An electromagnetic lock holds a cell door shut by its armature plate, which is 110 x 36 x 11 mm and has two M5 countersunk screws, 16 long and 80 mm apart. The plate belongs behind the door's top rail, a steel tube 50 mm high with a wall of only 1.5 mm. This part joins the two and passes on the lock's full hold of 500 N, 250 N a screw. Everything must stay within the height of the rail. Four doors a cell make it 160 a year, in a dry hall.

The tube's wall would give an M5 screw less than two turns of thread. A 6 mm steel pad lets the screws, which stand 5 mm out of the armature, engage over about six turns, plenty for 250 N each.

The pad has the armature's own outline, 110 x 36 with 3 mm corners. The armature is then backed over its whole face, and the pad stays inside the 50 mm rail with room above and below for a weld.

S235 matches the door tube for welding. The pad is laser-cut, then drilled and tapped right through at 80 mm centres before it goes onto the door, since the closed tube behind it would be in the way of the tap. It is powder-coated together with the door, with both tapped holes plugged, since powder on the threads would keep the screws out.

The model, in CadQuery:

```python
"""Armature pad."""

import cadquery as cq

TAB_T = 6
ARMATURE = (110, 36, 11)
ARMATURE_SCREWS = 40

ARMATURE_HOLES = [(s * ARMATURE_SCREWS, 0) for s in (-1, 1)]

result = (
    cq.Workplane("XY")
    .rect(*ARMATURE[:2])
    .extrude(TAB_T)
    .edges("|Z")
    .fillet(3)
    .faces(">Z")
    .workplane(origin=(0, 0, TAB_T))
    .pushPoints(ARMATURE_HOLES)
    .hole(5)
)
```
